Two side covers close a robot's wrist, and water must stay out at IP67. Please design the gasket, 800 a year.

Datum: the centre of the cover's round nose. The cover is 120 high: a half circle of radius 60 in front, straight sides, and a tail at 256 with corners of radius 52. Its rim is only about 4 mm wide. It meets a flat milled face that is at least as large.

Six M4 screws hold it, at 38, 112 and 186 behind the datum and 50 above and below. They stand in bosses 13 wide that reach in to 43.5 from the centreline. There is no room for a screw round the nose. The threads are in aluminium and are tightened to only 0.7 N m. When tight, cover and face stand 1.6 mm apart. Coolant and oil are about.

The nose decides this gasket. From the front screw on one side round to the other is about 255 mm with nothing to pull the cover down, so the rubber must still press where the cover lifts a little. I take 2 mm sheet of 50 Shore, squeezed by 0.4 mm. A thin, hard sheet would lose its squeeze with a small fraction of that lift.

NBR stands the oil and coolant. The shape is flat, so a steel-rule die cuts it.

The band is 5 mm wide and starts 0.5 inside the cover's edge, so it covers most of the rim and doesn't show. Round each screw it widens to an eye of 13 mm, which seals the 4.5 mm hole and lies under the boss. The outline is the same above and below the centreline, so one gasket fits either side of the wrist.

CAD program (FreeCAD, mm):

```python
"""Cover gasket."""

import math
import FreeCAD as App
import Part
from FreeCAD import Vector

CLEARANCE = {4: 4.5}


def grid_of(xs, ys):
    return tuple((x, y) for x in xs for y in ys)


COVER = (120, 256, 32)  # height, x of its tail, depth
COVER_GASKET_SHEET = 2  # of 50 Shore: thick and soft, since the cover's nose has no room for a screw
COVER_BOLTS = grid_of((38, 112, 186), (-50, 50))


def cover_outline(inset):
    half, end = COVER[0] / 2 - inset, COVER[1] - inset
    radius = 52 - inset
    x, y = end - radius, half - radius
    reach = radius * math.sqrt(0.5)
    edges = [
        Part.LineSegment(Vector(0, -half, 0), Vector(x, -half, 0)),
        Part.Arc(Vector(x, -half, 0), Vector(x + reach, -y - reach, 0), Vector(end, -y, 0)),
        Part.LineSegment(Vector(end, -y, 0), Vector(end, y, 0)),
        Part.Arc(Vector(end, y, 0), Vector(x + reach, y + reach, 0), Vector(x, half, 0)),
        Part.LineSegment(Vector(x, half, 0), Vector(0, half, 0)),
        Part.Arc(Vector(0, half, 0), Vector(-half, 0, 0), Vector(0, -half, 0)),
    ]
    return Part.Face(Part.Wire([edge.toShape() for edge in edges]))


def flat_piece(face, thickness):
    return face.extrude(Vector(0, 0, thickness))


gasket = flat_piece(cover_outline(0.5), COVER_GASKET_SHEET)
gasket = gasket.cut(flat_piece(cover_outline(5.5), COVER_GASKET_SHEET))

lugs = []
holes = []
for x, y in COVER_BOLTS:
    # the seam of each lug lies inside the rim
    lug = Part.makeCylinder(6.5, COVER_GASKET_SHEET)
    lug.rotate(Vector(0, 0, 0), Vector(0, 0, 1), math.copysign(90, y))
    lug.translate(Vector(x, y + math.copysign(0.5, y), 0))
    lugs.append(lug)
    holes.append(Part.makeCylinder(CLEARANCE[4] / 2, COVER_GASKET_SHEET + 2, Vector(x, y, -1)))

gasket = gasket.multiFuse(lugs).removeSplitter()
result = gasket.cut(holes).removeSplitter()
Part.show(result)
```
